A painting robot hangs on ropes and leans on the facade through four rollers, each turning on a fixed steel sleeve 16 mm in diameter and 58 mm long, clamped between a bracket and a washer. The roller also sets the distance to the wall. Measured toward the wall from the sleeve's axis, brush tips reach 34 mm and should just clear it, while the spray tips lie 253 mm behind the axis and want 285 to 295 mm to the wall. Each roller presses with about 20 N at most and runs at 9.4 m/min over painted masonry, in rain and grit, without greasing. Eighty are needed a year.

The two distances fix the radius between 34 and 42 mm. I take 37 mm: the brushes clear the wall by 3 mm, and the spray tips stand 253 + 37 = 290 mm away. The roller is therefore 74 mm in diameter.

At 20 N and about 40 rpm a ball bearing is not needed. Acetal runs dry on steel, takes up little water and is softer than a metal tyre on a painted wall. The bore is 16.3 mm, which leaves 0.3 mm of play on the sleeve.

The roller is 57 mm long on the 58 mm sleeve, so the washer clamps the sleeve and the roller stays free with 1 mm of end play. Chamfers of 1.5 mm keep its rims from marking the paint. At 80 a year it is turned from rod, with no mould to pay for.

CAD program (FreeCAD, mm):

```python
"""Wall roller."""

import FreeCAD as App
import Part
from FreeCAD import Vector

ROLLER_D = 74
ROLLER_L = 57
SLEEVE_D = 16

bore = Part.makeCylinder((SLEEVE_D + 0.3) / 2, ROLLER_L)
body = Part.makeCylinder(ROLLER_D / 2, ROLLER_L).cut(bore)

# Both rims of the bore and of the outside
rims = [e for e in body.Edges if isinstance(e.Curve, Part.Circle)]
body = body.makeChamfer(1.5, rims)

result = body
Part.show(result)
```
